This link joins a robot's upper arm to its forearm and houses the forearm's roll drive. Zero is the elbow axis: x along the forearm, y up, z to the cable side; mm.

- Elbow axis, between cheeks at z ±42: reducer seat z −24, body 64, flange 84 × 7, twelve M3 on 74; pressed hollow journal 40, z 34.5 to 40.5.
- Roll axis, along x at y 50: reducer seat x 66, body 54, flange 74 × 7, eight M3 on 64.
- Loose ring, 76.3 × 3, from x 79.7: its 5 mm round tab, at radius 39 below the axis, must stop after 31° either way. The forearm starts at x 83.
- Motor bracket and cover sit at y 57. M3 (x, z): (36.5, −39.5), (43, −39.5); (−69, −28), (−50, 45), (30, 48). Belt at x 29.
- Also at y 57, M4 (x, z): the trunk's tie (−61, 28), earth wire (−59, 8).
- Zero pins, 4 mm, from the cable side (x, y): elbow (35, 0), roll (62, 50).
- Stop pads land at (−62, 38) and (70, 12), 0.8 kN.
- A 12 mm trunk passes from journal to roll axis.

1,000 yearly.

Two crossing bores with a cable room between them call for a cored casting: A356, gravity die cast round sand, milled from four sides.

The barrel is 93 mm across and 81 mm long, 1.5 mm clear of each cheek. Between its ends the body is only 78 mm wide. The nose round the roll reducer is 82 mm across and ends at x 82, 1 mm short of the forearm.

The ring runs in a 76.7 mm track. Its tab has a groove 6 mm wide, whose ends stop it after 31°. The groove reaches a radius of 42 mm, beyond the nose's 41 mm, so it breaks out underneath, and the thin edges there are milled away.

The pads land on two flat cast faces, at the back and under the chin. One level deck at y 57 takes both bracket and cover. The belt side is cored out between barrel, deck and nose, which removes a heavy lump of metal.

CAD program (build123d, mm):

```python
"""Elbow."""

import math
from collections import namedtuple
from functools import cache
from build123d import *

ARM_LENGTH = 230
ELBOW_OFFSET = 50
RANGE = {"J1": (-240, 240), "J2": (-120, 120), "J3": (0, 160), "J4": (-200, 200), "J5": (-120, 120), "J6": (-360, 360)}
STOP_PLAY = 1  # a stop groove is this much wider than the pin or tab that runs in it
OVERRUN = 0.7  # degrees past their ranges at which J2 and J3 meet their bumpers
ZERO_PIN = 4
ZERO_DEPTH = 5.5
DRAFT = 1.5
STOCK = 2
LEAD_IN = 0.5
PILOT = 2
GATE_STUB = 3.5  # what is left of gates and risers on a face that is milled
PITCH = {2.5: 0.45, 3: 0.5, 4: 0.7, 5: 0.8, 6: 1, 8: 1, 10: 0.75}  # M8 and M10 are fine threads
DRILL_POINT, MOUTH = 140, 0.3  # degrees; chamfer of a reamed hole
COVER_WALL = 2.5
WELL_D = 7.8
WELL_BOSS_D = 11.8
GATE_ROOM, GATE_ROOM_DEPTH = 14, 0.6  # relief in a rim, under the trimmed gate of its cover
EARTH_THREAD = 8.5
Reducer = namedtuple("Reducer", "name ratio od flange pcd screws body depth face tail bore shaft out_d out_pcd out_n out_m in_d in_pcd grams")
SIZE_17 = Reducer("sealed strain wave reducer with crossed roller bearing, hollow size 17, 100 to 1, 24 N m", 100, 84, 7, 74, 12, 64, 28.5, 20, 35.5, 19, 24, 54, 40, 12, 3, 32, 25.5, (680, 200, 120))
SIZE_14 = Reducer("sealed strain wave reducer with crossed roller bearing, hollow size 14, made to order with an 18 mm bore, 50 to 1, 5.4 N m", 50, 74, 7, 64, 8, 54, 26, 19, 32.5, 18, 22, 45, 34, 8, 3, 30, 24, (483, 142, 74))
ARM_BEARING = (40, 52, 7)


def ring(pcd, count, start=None, centre=(0, 0)):
    """Evenly spaced places on a circle; without a start angle they straddle the first axis."""
    angles = [math.radians((180 / count if start is None else start) + 360 * k / count) for k in range(count)]
    return [(centre[0] + pcd / 2 * math.cos(a), centre[1] + pcd / 2 * math.sin(a)) for a in angles]


def polar(radius, angle, centre=(0, 0)):
    return ring(2 * radius, 1, angle, centre)[0]


def oblong(u0, v0, u1, v1, r):
    """The corner circles of a rounded rectangle."""
    return [(u0 + r, v0 + r, r), (u1 - r, v0 + r, r), (u1 - r, v1 - r, r), (u0 + r, v1 - r, r)]


CENTRE = [(0, 0)]
Facing = namedtuple("Facing", "what level stock", defaults=(GATE_STUB,))
Round = namedtuple("Round", "what d top floor spots island", defaults=(CENTRE, 0))
Seat = namedtuple("Seat", "what d top floor spots", defaults=(CENTRE,))  # bored H7 (over 100 across, finish-milled), with a lead-in
Pocket = namedtuple("Pocket", "what box r top floor")
Groove = namedtuple("Groove", "what centre radius width start end top floor")
Drilled = namedtuple("Drilled", "what d top depth spots flat", defaults=(CENTRE, False))
Reamed = namedtuple("Reamed", "what d top depth spots")
Tapped = namedtuple("Tapped", "what d top depth spots")
Cover = namedtuple("Cover", "circles height edge fullness screws lean boss blend", defaults=(WELL_BOSS_D, COVER_WALL / 2))
Stop = namedtuple("Stop", "centre angle face lever spread")  # a pair of bumpers: the way they face, and their tops from the axis along and across it


def gate_room(rim, spots):
    return Round("room for the cover's gate", GATE_ROOM, rim, rim - math.copysign(GATE_ROOM_DEPTH, rim), spots)


NECK_DEPTH = 74
BARREL_FACE = 40.5
BARREL_ROOM = (-13, 34.5)
CHEEK_IN = 42
OUTPUT_Z = -CHEEK_IN - PILOT  # output faces of J2 and J3
ELBOW_ZERO_R = 35


def barrel_cuts(unit, centre, radius, zero):
    """Both ends of a joint's barrel: the reducer on the belt side, the trunnion and zero hole on the other."""
    seat = OUTPUT_Z + unit.face
    return {"-Z": [Round("end of the barrel", 2 * radius + 2, -BARREL_FACE - STOCK, -BARREL_FACE, [centre]),
                   Round("room for the reducer's flange", unit.od + 1, -BARREL_FACE, seat, [centre]),
                   Seat("reducer bore", unit.body, seat, BARREL_ROOM[0] + 1, [centre]),
                   Tapped("reducer", 3, seat, 8.8 if unit.flange > 7 else 5.8, ring(unit.pcd, unit.screws, centre=centre))],
            "+Z": [Round("end of the barrel", 2 * radius + 2, BARREL_FACE + STOCK, BARREL_FACE, [centre]),
                   Seat("trunnion bore", ARM_BEARING[0], BARREL_FACE, BARREL_ROOM[1] - 1, [centre]),
                   Reamed("zero", ZERO_PIN, BARREL_FACE, 7, [polar(zero, 0, centre)])]}


J3_SPOT = (ARM_LENGTH, 0)
ELBOW_BACK, ELBOW_CHIN = -3, 24  # the elbow's two stop faces, from J3
STOPS = {"J2 forward": Stop((0, 0), 90 + RANGE["J2"][1] + OVERRUN, -NECK_DEPTH / 2, 62, 11), "J2 back": Stop((0, 0), 270 + RANGE["J2"][0] - OVERRUN, -NECK_DEPTH / 2, -62, 11),
         "J3 stretched": Stop(J3_SPOT, 57, ELBOW_BACK, 73, 11), "J3 folded": Stop(J3_SPOT, -81, ELBOW_CHIN, -67, 28)}
ELBOW_R, ELBOW_SIDE, NOSE_R, NOSE_X, NOSE_NECK = 46.5, 39, 41, (57, 82), 34
BACK_ANGLE, CHIN_ANGLE = STOPS["J3 stretched"].angle + RANGE["J3"][0] - OVERRUN, STOPS["J3 folded"].angle + RANGE["J3"][1] + OVERRUN
CHIN = ELBOW_CHIN - 0.4  # on the parting: the draft takes this back where the bumpers land


def behind(angle, face, along, r):
    """A corner circle that touches a stop face from within."""
    return (*polar(along, angle + 90, polar(face + r, angle)), r)


ELBOW_BODY = [(0, 0, ELBOW_R), behind(CHIN_ANGLE, CHIN, -50.5, -6), behind(CHIN_ANGLE, CHIN, -77.5, 3), (81, 53, 3), (-70, 53.5, 3),
              behind(BACK_ANGLE, ELBOW_BACK, 84, 5), behind(BACK_ANGLE, ELBOW_BACK, 57, -10)]
ROLL_SEAT, DECK_Y = 66, 57
ROLL_AXIS = (ELBOW_OFFSET, 0)
BELT_ROOM_X = 14
BELT_ROOM_Z = -33
BRACKET_SCREWS = [(36.5, -39.5), (43, -39.5)]
ELBOW_TIE = (-61, 28)
ELBOW_EARTH = (-59, 8)
ELBOW_POCKET = [(-46, 46, 6), (0, 0, -ELBOW_R - 1), (48, 29, 6), (48, 44, 6), (22, 78, 6), (-46, 80, 6)]  # cores out the belt side, between barrel, deck and nose
DECK = [(-50, DECK_Y - 2.5, 4), (77, DECK_Y - 3.5, 3), (77, DECK_Y, 3), (-97, DECK_Y + 0.5, 2.5)]  # its underside rises at the back, clear of the cheeks
ROLL_RING_OD = 76.3
ROLL_RING_X = 79.5
ROLL_RING_TURN = 31
ROLL_TAB_R = 39
ROLL_TAB_D = 5
ROLL_GROOVE = ROLL_RING_TURN - math.degrees(STOP_PLAY / 2 / ROLL_TAB_R)
ROLL_ZERO_X = 62
HOOD = Cover([(-64, -34, 18), (40, -41, 14), (40, 41, 14), (-64, 34, 18), (-22, 0, 62)], 35, 11, 1.3, [(-69, -28), (-50, 45), (30, 48)], (12, 0, 0, 12, 12),
             boss=WELL_D + 2 * COVER_WALL)
HOOD_GATE = [(HOOD.circles[-1][0] - HOOD.circles[-1][2] - 3, 0)]
ELBOW_CUTS = {
    **barrel_cuts(SIZE_17, (0, 0), ELBOW_R, ELBOW_ZERO_R),
    "+Y": [Pocket("deck", (-95, -62, 44.5, 62), 8.5, DECK_Y + 4, DECK_Y),
           *[Pocket("deck beside the nose", box, 6.5, DECK_Y + 4, DECK_Y) for box in ((30, -62, 56.5, -33.5), (30, 33.5, 56.5, 62))],
           gate_room(DECK_Y, HOOD_GATE),
           Tapped("hood and motor bracket", 3, DECK_Y, 7.5, HOOD.screws + BRACKET_SCREWS),
           Tapped("tie plate and earth", 4, DECK_Y, EARTH_THREAD, [ELBOW_TIE, ELBOW_EARTH])],
    "+X": [Facing("end of the nose", NOSE_X[1]),
           Round("room for the reducer's flange", SIZE_14.od + 1, NOSE_X[1], ROLL_SEAT, [ROLL_AXIS]),
           Round("track of the stop ring", ROLL_RING_OD + 0.4, NOSE_X[1], ROLL_RING_X, [ROLL_AXIS]),
           Groove("J4 stop groove", ROLL_AXIS, ROLL_TAB_R, ROLL_TAB_D + STOP_PLAY, 180 - ROLL_GROOVE, 180 + ROLL_GROOVE, NOSE_X[1], ROLL_RING_X),
           Pocket("feather edges where it opens under the chin", (2, -19, 17, 19), 2.6, NOSE_X[1], ROLL_RING_X),
           Seat("reducer bore", SIZE_14.body, ROLL_SEAT, ROLL_SEAT - 13, [ROLL_AXIS]),
           Tapped("reducer", 3, ROLL_SEAT, 6, ring(SIZE_14.pcd, SIZE_14.screws, centre=ROLL_AXIS))]}
ELBOW_CUTS["+Z"] += [Reamed("J4 zero", ZERO_PIN, NOSE_R, ZERO_DEPTH, [(ROLL_ZERO_X, ELBOW_OFFSET)])]
SIDES = {"+X": (1, 0, 0), "-X": (-1, 0, 0), "+Y": (0, 1, 0), "-Y": (0, -1, 0), "+Z": (0, 0, 1), "-Z": (0, 0, -1)}
PLANES = {"X": Plane.YZ, "Y": Plane.XZ, "Z": Plane.XY}
ALONG_X = Rot(0, 90, 0)
ALONG_Y = Rot(-90, 0, 0)


def on_side(side, spot, level):
    u, v = spot
    return Vector({"X": (level, u, v), "Y": (u, level, v), "Z": (u, v, level)}[side[1]])


def arcs_round(circles, inset=0):
    """Start, middle and end of each arc of a band laid anticlockwise round circles (x, y, r)."""
    circles = [(x, y, r - inset) for x, y, r in circles]
    normals = [math.atan2(y1 - y0, x1 - x0) - math.acos((r0 - r1) / math.hypot(x1 - x0, y1 - y0))
               for (x0, y0, r0), (x1, y1, r1) in zip(circles, circles[1:] + circles[:1])]
    arcs = []
    for k, (x, y, r) in enumerate(circles):
        sweep = (normals[k] - normals[k - 1]) % math.copysign(2 * math.pi, r)
        arcs.append([polar(r, math.degrees(normals[k - 1] + share * sweep), (x, y)) for share in (0, 0.5, 1)])
    return arcs


def outline(circles, inset=0):
    """A sketch of tangent lines and arcs round the circles."""
    with BuildSketch() as sketch:
        if len(circles) == 1:
            with Locations(circles[0][:2]):
                Circle(circles[0][2] - inset)
        else:
            arcs = arcs_round(circles, inset)
            with BuildLine():
                for arc, following in zip(arcs, arcs[1:] + arcs[:1]):
                    ThreePointArc(*arc)
                    Line(arc[2], following[0])
            make_face()
    return sketch.face()


def slab(circles, z0, z1, draft=DRAFT, edge=0, inset=0):
    """The outline drawn from z0 to z1, narrowing by the draft, with its far edge rounded."""
    with BuildPart() as part:
        extrude(outline(circles, inset), abs(z1 - z0), taper=draft)
        if edge:
            fillet(part.faces().sort_by(Axis.Z)[-1].edges(), edge)
    return Pos(0, 0, z0) * (part.solid() if z1 > z0 else part.solid().mirror(Plane.XY))


def parted(circles, half, edge=0):
    """A body that narrows both ways from the parting at z = 0."""
    return slab(circles, 0, half, edge=edge).fuse(slab(circles, 0, -half, edge=edge))


def turned(profile, blends=()):
    """A closed profile of (radius, z) revolved about z; blends: (index of a corner, radius)."""
    with BuildPart() as part:
        with BuildSketch(Plane.XZ) as section:
            with BuildLine():
                Polyline(*profile, close=True)
            make_face()
            for k, r in blends:
                fillet(section.vertices().sort_by_distance((*profile[k], 0))[0], r)
        revolve(axis=Axis.Z)
    return part.solid()


def rod(d, z0, z1, bore=0):
    return turned([(bore / 2, z0), (d / 2, z0), (d / 2, z1), (bore / 2, z1)])


def core_size(cut):
    """Diameter and depth of the drill that goes before a tap or reamer."""
    if isinstance(cut, Tapped):
        return round(cut.d - PITCH[cut.d], 1 if cut.d > 3 else 2), cut.depth + 2 * PITCH[cut.d]
    return round(cut.d - (0.2 if cut.d < 13 else 0.5), 1), cut.depth + 0.8


def hole_profile(cut):
    """Section of a round feature, with its mouth at z = 0."""
    r = cut.d / 2
    if isinstance(cut, Round):
        deep = -abs(cut.top - cut.floor)
        return [(cut.island / 2, 1), (r, 1), (r, deep), (cut.island / 2, deep)]
    if isinstance(cut, Seat):
        deep = -abs(cut.top - cut.floor)
        return [(0, 0), (r + LEAD_IN, 0), (r, -LEAD_IN), (r, deep), (0, deep)]
    point = 1 / math.tan(math.radians(DRILL_POINT / 2))
    if isinstance(cut, Drilled):
        return [(0, 0), (r, 0), (r, -cut.depth), (0, -cut.depth - (0 if cut.flat else r * point))]
    d, deep = core_size(cut)
    mouth = [(r + MOUTH, 0), (r, -MOUTH)] if isinstance(cut, Reamed) else [(r, 0)]
    return [(0, 0), *mouth, (r, -cut.depth), (d / 2, -cut.depth), (d / 2, -deep), (0, -deep - d / 2 * point)]


def groove_plan(cut):
    with BuildSketch() as plan:
        SlotArc(Edge.make_three_point_arc(*[polar(cut.radius, a, cut.centre) for a in (cut.start, (cut.start + cut.end) / 2, cut.end)]), cut.width)
    return plan.face()


def removed_by(side, cut):
    """The solids that one feature takes away."""
    if isinstance(cut, Facing):
        return [Plane(on_side(side, (0, 0), cut.level), z_dir=SIDES[side]) * rod(1000, 0, 20)]
    if isinstance(cut, (Pocket, Groove)):
        plan = outline(oblong(*cut.box, cut.r)) if isinstance(cut, Pocket) else groove_plan(cut)
        return [Solid.extrude(Pos(on_side(side, (0, 0), cut.floor)) * (PLANES[side[1]] * plan), on_side(side, (0, 0), cut.top - cut.floor))]
    tool = turned(hole_profile(cut))
    return [Plane(on_side(side, spot, cut.top), z_dir=SIDES[side]) * tool for spot in cut.spots]


def machine(cuts, frame=Pos()):
    """Takes the listed faces, seats and holes out of the part that is being built."""
    for side, features in cuts.items():
        for cut in features:
            add([frame * solid for solid in removed_by(side, cut)], mode=Mode.SUBTRACT)


def barrel_prints(unit):
    """The core's two ends in a joint's barrel."""
    step, end = OUTPUT_Z + unit.face - STOCK, BARREL_FACE + 20
    return [slab([(0, 0, unit.od / 2 - STOCK + 0.5)], step, -end), rod(unit.body - 2 * STOCK, step - 1, 0), slab([(0, 0, ARM_BEARING[0] / 2 - STOCK)], 30, end)]


@cache
def elbow_skin():
    back, front = NOSE_X[0], NOSE_X[1] + STOCK
    with BuildPart() as skin:
        add(ALONG_Y * slab(HOOD.circles, DECK_Y - 10, DECK_Y + 10, 0))
        add(parted(DECK, 60), mode=Mode.INTERSECT)  # the deck that carries the hood
        add(parted(ELBOW_BODY, ELBOW_SIDE))
        add([slab([(0, 0, ELBOW_R - 1.2)], way * (ELBOW_SIDE - 1), way * (BARREL_FACE + STOCK)) for way in (1, -1)])
        add(Pos(0, ELBOW_OFFSET) * ALONG_X * turned([(0, back - 12), (NOSE_NECK, back - 11), (NOSE_NECK, back), (NOSE_R, back + 0.3), (NOSE_R, front), (0, front + 1)], [(3, 2)]))
    return skin.part


@cache
def elbow_cores():
    on_axis = Pos(0, ELBOW_OFFSET) * ALONG_X
    with BuildPart() as core:
        add(slab([(0, 0, ELBOW_R - 5), (44, 28, 6), (44, 80, 6), (-35, 80, 6)], *BARREL_ROOM, 0))
        add(slab(oblong(-52, 40, -20, 86, 6), *BARREL_ROOM, 0))  # room for the trunk to turn onto the J4 axis
        add(slab(oblong(41, -40, 80, 19, 9), -20, 40, 0), mode=Mode.SUBTRACT)
        add(barrel_prints(SIZE_17))
        add([on_axis * rod(SIZE_14.body + 4, 36, ROLL_SEAT - 12), on_axis * rod(45, BELT_ROOM_X, 40)])
        add(on_axis * turned([(0, 40), (SIZE_14.body / 2 - STOCK, 40), (SIZE_14.body / 2 - STOCK, ROLL_SEAT + STOCK), (35.5, ROLL_SEAT + STOCK), (35.5, 104), (0, 105)]))
        add(slab(oblong(BELT_ROOM_X, 44, 48, 84, 4), BELT_ROOM_Z, 0, 0))  # way for the belt
        add(slab(ELBOW_POCKET, 0, BELT_ROOM_Z, 0, edge=2))
    return [core.part]


with BuildPart() as elbow:
    add(elbow_skin())
    add(elbow_cores(), mode=Mode.SUBTRACT)
    machine(ELBOW_CUTS)

result = elbow.part
```
